Above the wafer's rim, a pre-aligner carries a line detector on a small circuit board under a cap. We need the floor of this head.

Datum: the beam's middle on the supporting post's top, x toward the wafer's axis, z up.
- Post: M2.5 threads at x -40.8 and -29, y 0; 5 mm cable bore at x -34.9.
- Board: 82 x 52 x 1 mm, centred on x 1.5, with 2.2 mm holes on 66 x 42 mm and screw heads 1.6 mm high.
- Detector: 41.6 x 10 mm, under the board and centred on the beam. Its glass is 3.8 mm below the board and needs 0.6 mm of air. It reads 28.7 mm along x.
- Beam: 30 mm along x, through a slit 1.5 mm wide in the post.
- Cap: 93 x 76 mm outside, from x -44, its corners cut by 10 mm at the post and 6 mm at the far end. Inside it is 86 x 57 mm and 6 deep, centred on x 2.5. M2 threads at x -27.5 and 34.5, y ±33.
- No stray light.
- 150 a year.

Height inside the cap is the tight point. On a flat plate, air gap, detector, board and screw heads would need 0.6 + 3.8 + 1 + 1.6 = 7.0 mm, and the cap has 6. The plate is 2.2 mm thick, so a pocket under the detector goes 1.4 mm down and leaves a 0.8 mm floor. The stack then stands 5.6 mm above the plate.

Four bosses, 5.5 mm across, rise 3 mm from the plate and carry the board. Their M2 threads run through boss and plate, 5.2 mm in all.

The plate is milled from 6061-T6 in one piece with its bosses, and black anodised because it surrounds the detector. Its outline follows the cap's. A 33 x 5 mm opening lets the beam through with room to spare.

The two screws into the post are countersunk. One lies partly under the cap's wall, and a raised head would keep the cap from closing. The cap's own four screws are countersunk from below.

The part in build123d (millimetres):

```python
"""Head plate. z = 0 is its face on the post; the beam's middle lies at x = -84.5."""

from build123d import *

PLATE = 6.35
CLEAR = {2: 2.4, 2.5: 2.9, 3: 3.4, 4: 4.5}
SUNK_HEAD = 2.24
DECK_Z = 96
AXIS_X = 65.5
WAFER_D = 300
BEAM_X = AXIS_X - WAFER_D / 2
POST_X = (-128.5, -110.3)
BEAM_L = 30
HEAD_X, HEAD_W, HEAD_CLIPS = (-128.5, -35.5), 76, (10, 6)
HEAD_Z = 189.7
HEAD_PLATE_T = 2.2
CAP_SCREWS = [(x, y) for x in (-112, -50) for y in (-33, 33)]
WIRE_X, WIRE_BORE = sum(POST_X) / 2, 5
POST_SCREW_X = (WIRE_X - 5.9, WIRE_X + 5.9)
LIGHT_L, LIGHT_W = BEAM_L + 3, 5  # the beam's way through the plate
CCD_L, CCD_W, CCD_T, CCD_STAND, CCD_BOSS_D = 41.6, 10, 3.4, 0.4, 5.5  # 22-pin DIP, which stands off its board on the shoulders of its leads
CCD_FLOOR, CCD_ROOM = 0.8, 0.6  # under the glass lid; the package's height varies by 0.3
CCD_Z = HEAD_Z + CCD_FLOOR + CCD_ROOM
CCD_BOARD_Z = CCD_Z + CCD_T + CCD_STAND
SPACER_L = 8
FLOOR_BOARD = (58, 90, 1.6)
BOARD_SCREWS, BOARD_NOTCHES = ([(x, y) for x in (-24.5, 24.5)] for y in (40.5, -42))  # of two other boards
BOARDS = {  # middle x, y, underside z; length, width, thickness; screw size; holes from the middle
    "Controller board": ((-79, 15, PLATE + SPACER_L), FLOOR_BOARD, 3, BOARD_SCREWS),
    "Drive board": ((53.5, -12, PLATE + SPACER_L), FLOOR_BOARD, 3, BOARD_SCREWS),
    "Lamp board": ((BEAM_X - 8, 0, DECK_Z - SPACER_L - 1.6), (26, 36, 1.6), 3, [(8, -13), (8, 13)]),
    "CCD board": ((-83, 0, CCD_BOARD_Z), (82, 52, 1.0), 2, [(x, y) for x in (-33, 33) for y in (-21, 21)]),
}
UP = (0, 0, 1)
DOWN = (0, 0, -1)
RIGHT = (1, 0, 0)
BACK = (0, 1, 0)
STANDS, HANGS = (Align.CENTER, Align.CENTER, Align.MIN), (Align.CENTER, Align.CENTER, Align.MAX)


def at(x, y, z, way=UP):
    """A place whose z axis points the given way."""
    return Location(Plane((x, y, z), x_dir=BACK if way[0] else RIGHT, z_dir=way))


def on(points, z, way=UP):
    return [at(x, y, z, way) for x, y in points]


def board_holes(name, points=None):
    (x, y, _), _, _, holes = BOARDS[name]
    return [(x + u, y + v) for u, v in points or holes]


def drill(places, d, depth):
    with Locations(*places):
        Cylinder(d / 2, depth, align=HANGS, mode=Mode.SUBTRACT)


def countersink(places, d, depth, head=SUNK_HEAD, hole=None):
    drill(places, hole or CLEAR[d], depth)
    with Locations(*places):
        Cone(d / 2, head * d / 2, (head - 1) * d / 2, align=HANGS, mode=Mode.SUBTRACT)


def outline(points, plane=Plane.XY, radius=0):
    with BuildSketch(plane) as sketch:
        with BuildLine():
            Polyline(*points, close=True)
        make_face()
        if radius:
            fillet(sketch.vertices(), radius)
    return sketch.sketch


def pad(x, y, z, length, width, radius):
    """A level rectangle with round corners."""
    with BuildSketch(Plane.XY.offset(z)) as sketch:
        with Locations((x, y)):
            if 2 * radius == width:
                SlotOverall(length, width)
            else:
                RectangleRounded(length, width, radius)
    return sketch.sketch


POST_SCREWS = [(x, 0) for x in POST_SCREW_X]


def light_way(x, z):
    return pad(x, 0, z, LIGHT_L, LIGHT_W, LIGHT_W / 2)


def head_plan():
    (x0, x1), y, (back, nose) = HEAD_X, HEAD_W / 2, HEAD_CLIPS
    half = [(x0, back - y), (x0 + back, -y), (x1 - nose, -y), (x1, nose - y)]
    return outline(half + [(u, -v) for u, v in reversed(half)])


boss = CCD_BOARD_Z - HEAD_Z
with BuildPart() as part:
    extrude(head_plan(), HEAD_PLATE_T, dir=UP)
    with Locations(*board_holes("CCD board")):
        Cylinder(CCD_BOSS_D / 2, boss, align=STANDS)
    drill(on(board_holes("CCD board"), boss), 2, boss)  # M2
    extrude(pad(BEAM_X, 0, CCD_FLOOR, CCD_L + 3, CCD_W + 4, 3.5), HEAD_PLATE_T, mode=Mode.SUBTRACT)
    extrude(light_way(BEAM_X, 0), HEAD_PLATE_T, mode=Mode.SUBTRACT)
    drill([at(WIRE_X, 0, HEAD_PLATE_T)], WIRE_BORE, HEAD_PLATE_T)
    countersink(on(POST_SCREWS, HEAD_PLATE_T), 2.5, HEAD_PLATE_T)
    countersink(on(CAP_SCREWS, 0, DOWN), 2, HEAD_PLATE_T)

result = part.part
```
